The terminal box on top of our motor needs its lid. Heights are from the box rim, positions from its centre, with x toward the fan end.

The rim is 115 x 112 mm with 5 mm corners, a 4 mm wall and a post 9.5 mm square in each corner. Two posts are tapped M4, at (-53, 51.5) and (53, -51.5). Between lid and rim goes a 2 mm sponge gasket that wants 25 to 40% squeeze, whoever tightens the screws.

Live studs rise to 16.5 mm within ±28 by ±17 mm; leave at least 5 mm of air. Cable gland nuts, 32 mm across and 6 thick, may sit inside both side walls, centred at x = 12 and 16.5 below the rim. Stay under 30 mm high. It gets hosed and knocked. 30,000 a year.

Knocks and the yearly number point to a die casting in A380, with a flat parting at the gasket face. The roof is 2.5 mm thick on top and thickens downward, to 3.5 on the side slopes and 4.3 at the foot of the hips.

The roof rises 24 mm from that face, which puts 6.3 mm of air over the studs. It is hipped, not square, so the rim stays low at the corners and the two screws have room for their heads.

The squeeze must not depend on the spanner. Stops 1.3 mm high under both screws land on the posts and set the gasket at 35%.

A lip 3 mm deep and 1.8 thick drops into the opening with 0.4 mm of play. It centres the lid and backs the gasket from inside. The gland nuts come within 0.5 mm of the rim, and the lip reaches 1.7 below it, so it is left out over the middle 50 mm of the length.

The model, in FreeCAD:

```python
"""Lid. A hipped roof on a flat rim; the hips leave room for the screws.

Z = 0 is the gasket face, 1.3 above the box rim once the screws are tight.
"""

import math

import FreeCAD as App
import Part
from FreeCAD import Vector

BOTH = (-1, 1)
QUARTERS = [(i, j) for i in BOTH for j in BOTH]
CLEAR = {4: 4.5, 5: 5.5}  # ISO 273 holes
WALL = 4
BOX_L = 115
BOX_W = 112
BOX_R = 5
POST = 9.5
POST_R = 5
POSTS = [(i * (BOX_L / 2 - POST + POST_R), j * (BOX_W / 2 - POST + POST_R)) for i, j in QUARTERS]
LID_BOLTS, LID_CORNERS = POSTS[1:3], [(i * BOX_L / 2, j * BOX_W / 2) for i, j in QUARTERS[1:3]]
RIM_H, LID_H, LID_T, ROOF = 7.5, 24, 2.5, 77
GASKET_SET = 1.3
LID_STOP = 6
LIP_H, LIP_T, LIP_PLAY, LIP_BREAK = 3, 1.8, 0.4, 50


def octagon(z, w, h, cut):
    a, b = w / 2, h / 2
    half = [(a - cut[0], -b), (a, cut[1] - b), (a, b - cut[1]), (a - cut[0], b)]
    points = [Vector(u, v, z) for u, v in half + [(-u, -v) for u, v in half]]
    return Part.makePolygon(points + points[:1])


def pad(z, w, h, r=0):
    """A rectangle about the z axis, with corners of radius r."""
    a, b = w / 2, h / 2
    corners = [(1, -1), (1, 1), (-1, 1), (-1, -1)]
    if not r:
        points = [Vector(i * a, j * b, z) for i, j in corners]
        return Part.makePolygon(points + points[:1])
    k = r * (1 - math.sqrt(0.5))
    arcs = []
    for i, j in corners:
        steps = [(r, 0), (k, k), (0, r)][::-i * j]
        arcs.append([Vector(i * (a - u), j * (b - v), z) for u, v in steps])
    edges = []
    for n, arc in enumerate(arcs):
        edges.append(Part.LineSegment(arcs[n - 1][2], arc[0]).toShape())
        edges.append(Part.Arc(*arc).toShape())
    return Part.Wire(edges)


def block(z, w, h, height, taper, r=0):
    """A pad raised (or sunk) by height; it narrows with a positive taper."""
    d = abs(height) * math.tan(math.radians(taper))
    end = pad(z + height, w - 2 * d, h - 2 * d, r - d if r else 0)
    return Part.makeLoft([pad(z, w, h, r), end], True, True)


def box_opening(z, height, taper, inset=0):
    """The terminal box's mouth, with a screw post in each corner."""
    mouth = block(z, BOX_L - 2 * (WALL + inset), BOX_W - 2 * (WALL + inset), height, taper)
    post = block(z, 2 * (POST + inset), 2 * (POST + inset), height, -taper, POST_R + inset)
    for i, j in QUARTERS:
        mouth = mouth.cut(post.translated(Vector(i * BOX_L / 2, j * BOX_W / 2, 0)))
    return mouth


def roof(t):
    eaves = octagon(RIM_H - t, BOX_L - 4 - 2 * t, BOX_W - 4 - 2 * t, (22, 18))
    ridge = octagon(LID_H - t, ROOF - t, ROOF - 1.5 * t, (1.1, 0.9))
    return Part.makeLoft([eaves, ridge], True, True)


room = Part.makeBox(BOX_L, BOX_W, LIP_H + RIM_H - LID_T, Vector(-BOX_L / 2, -BOX_W / 2, -LIP_H))
room = room.fuse(roof(LID_T))
room = room.common(box_opening(-LIP_H, LIP_H + LID_H, 3, LIP_PLAY + LIP_T))

# stops under the screws set the gasket's squeeze
under = block(0, BOX_L, BOX_W, -GASKET_SET, 2, BOX_R)
stop = block(0, 2 * LID_STOP, 2 * LID_STOP, -GASKET_SET, 5)
stops = [under.common(stop.translated(Vector(x, y, 0))) for x, y in LID_CORNERS]

rim = block(0, BOX_L, BOX_W, RIM_H, 2, BOX_R)

hips = roof(0)
top = [e for e in hips.Edges if e.BoundBox.ZMin > LID_H - 0.01]
hips = hips.makeFillet(2, top)

# A lip backs the gasket and centres the lid in the box; it is broken over the M25 gland nuts
lip = box_opening(0, -LIP_H, 5, LIP_PLAY)
lip = lip.cut(block(0, LIP_BREAK, BOX_W, -LIP_H, -5))

lid = rim.multiFuse(stops + [hips, lip]).removeSplitter()
lid = lid.cut(room)

depth = GASKET_SET + RIM_H
for x, y in LID_BOLTS:
    r = CLEAR[4] / 2
    hole = Part.makeCone(r, r + depth * math.tan(math.radians(3)), depth, Vector(x, y, -GASKET_SET))
    lid = lid.cut(hole)

result = lid.removeSplitter()
Part.show(result)
```
